- Drives a mower's generator by belt from the engine's crankshaft. 500 a year.
- Engine speed 3,000 rpm. The generator should turn at about 4,300 rpm, has a 70 mm pulley and takes up to 3 N m.
- Belt: A section, 13 × 8 mm, in a 34-degree groove. Its middle runs 10 mm below the crankshaft's shoulder.
- Crankshaft: 25 mm, pointing down, with an 8 × 7 mm key. The blade's adapter follows on the same shaft and key and clamps this part against the shoulder.
- Room: a plate 6 mm above the shoulder and another 30 mm below it. It must come out through a 232 mm round opening.
- Dust, damp and single-cylinder vibration.

The speed ratio sets the diameter: 70 × 4,300 ÷ 3,000 gives 100 mm. That is measured over the rims. The belt's cords run about 3 mm deeper on both pulleys, so the true ratio is 94 ÷ 64 and the generator turns at about 4,400 rpm, which is near enough. The belt line sets the width. With its middle 10 mm below the shoulder, a 20 mm wide pulley sits directly on the shoulder, needs no spacer and leaves 10 mm to the plate below.

At the crankshaft the generator's 3 N m becomes 4.4 N m, or about 350 N on the key. That is little, but the part is also squeezed between shoulder and adapter, so its faces must be flat and square to the bore. I turn it solid from C45 bar, broach the keyway and zinc plate it.

The groove is 13 mm wide at the rim and 12 mm deep. An 8 mm belt therefore wedges on its flanks with 4 mm free underneath. Between groove floor and keyway 22 mm of steel remain, so no separate hub is needed.

CAD program (CadQuery, mm):

```python
"""Engine pulley. Its origin is on the shaft's axis in the belt's middle plane, 10 mm below the crankshaft's shoulder."""

from math import radians, tan
import cadquery as cq

SHAFT_D = 25
KEY_W = 8
KEYWAY = 15.8
ENGINE_PULLEY_D = 100
PULLEY_W = 20
BELT_W = 13
GROOVE_DEEP = 12
GROOVE_ANGLE = 34


def pulley_profile(d, bore):
    r, w, root = d / 2, PULLEY_W / 2, BELT_W / 2 - GROOVE_DEEP * tan(radians(GROOVE_ANGLE / 2))
    half = [(bore / 2, w - 0.5), (bore / 2 + 0.5, w), (r - 0.5, w), (r, w - 0.5), (r, BELT_W / 2), (r - GROOVE_DEEP, root)]
    return half + [(x, -z) for x, z in half[::-1]]


profile = pulley_profile(ENGINE_PULLEY_D, SHAFT_D)

keyway = cq.Workplane("XY").box(KEYWAY, KEY_W, 2 * PULLEY_W, centered=(False, True, True))

result = (
    cq.Workplane("XZ")
    .polyline(profile)
    .close()
    .revolve(360, (0, 0, 0), (0, 1, 0))
    .cut(keyway)
)
```
